- Two of these tie the uprights of a generator's cooling pack, one high and one low. They also block the space between its two coolers, so that air does not escape there.
- The uprights' inner faces are 715 mm apart. Each has two 9 mm holes for M8 screws, 22 mm apart on a level line, 20 mm below this part's top face.
- The coolers' facing walls are 64 mm apart and move slightly on rubber.
- On the upper one, two rubber pads, 80 × 12 × 4 mm, sit between its front and the front cooler. Their centres are 11 mm below the top face, 136 mm left and 298 mm right of the middle.
- Each pad may push back with 950 N.
- Screws are driven from outside the uprights, with no access for a spanner behind.
- 3,000 a year.

With a 4 mm pad in front and the same gap behind, the 64 mm space leaves 56 mm for the member. That closes the air path to two 4 mm slits and lets the coolers move.

The pads bend it sideways. With 950 N at each, the moment peaks at 163 Nm at the left pad. A channel 56 wide and 34 high in 2.5 mm sheet has a modulus of about 5,300 mm³ in that direction, so the bending stress is 31 MPa. The pads also twist it, as they push 23 mm below the channel's shear centre, which lies above its back. Even with the ends free to warp, that adds about 50 MPa at the folds. The sum, about 80 MPa, is still low for S235 steel.

I laser cut one blank and fold up all four edges. The long flanges carry the pads close to the back of the channel, where they are stiffest. The end flanges lie on the uprights and have 9 mm holes, behind which weld nuts fit. The flanges meet at the corners, which are welded and dressed flush before powder coating.

The part in OpenSCAD (millimetres):

```openscad
// Cross member. Ties the uprights, and closes the space between the coolers to two narrow slits.
// Drawn upside down: its back, at z = 0, is the top face once fitted.

$fn = 96;

SIDES = [-1, 1];
WIDTH = 800;
FRAME_T = 2.5;
FLANGE = 42.5;
INSIDE = WIDTH / 2 - FLANGE;  // middle of the pack to each upright
HOLE = 9;  // clearance for M8
CROSS_W = 56;
CROSS_H = 34;
CROSS_DROP = 20;
CROSS_SCREW = 11;
WELD_GAP = 0.15;

t = FRAME_T;
setback = FRAME_T + 2 * WELD_GAP;

// Rectangle standing on the x axis, its two lower corners rounded.
module trough(w, h, r) {
    hull() {
        for (s = SIDES) translate([s * (w / 2 - r), r]) circle(r);
        translate([-w / 2, r]) square([w, h - r]);
    }
}

// Section of a folded channel whose back lies on the x axis.
module channel(w, h, t) {
    difference() {
        trough(w, h, 2 * t);
        translate([0, t]) trough(w - 2 * t, h, t);
    }
}

// A sheet with all four edges folded up; the corners stay open.
module pan(length, width, height, t) {
    // sides
    rotate([90, 0, 90])
        linear_extrude(length - 4 * t, center = true)
            channel(width, height, t);
    // ends
    rotate([90, 0, 0])
        linear_extrude(width - 4 * t, center = true)
            channel(length, height, t);
}

// the flanges meet in the corners, which are MIG welded and dressed flush
module rim() {
    difference() {
        union() {
            square([2 * (INSIDE - setback), CROSS_W], center = true);
            square([2 * INSIDE, CROSS_W - 2 * setback], center = true);
        }
        square([2 * (INSIDE - t), CROSS_W - 2 * t], center = true);
    }
}

module flanges() {
    translate([0, 0, 3 * t]) linear_extrude(CROSS_H - 3 * t) rim();
}

module screws() {
    for (s = SIDES)
        translate([0, s * CROSS_SCREW, CROSS_DROP])
            rotate([0, 90, 0])
                cylinder(h = WIDTH, d = HOLE, center = true);
}

difference() {
    union() {
        pan(2 * INSIDE, CROSS_W, CROSS_H, t);
        flanges();
    }
    screws();
}
```
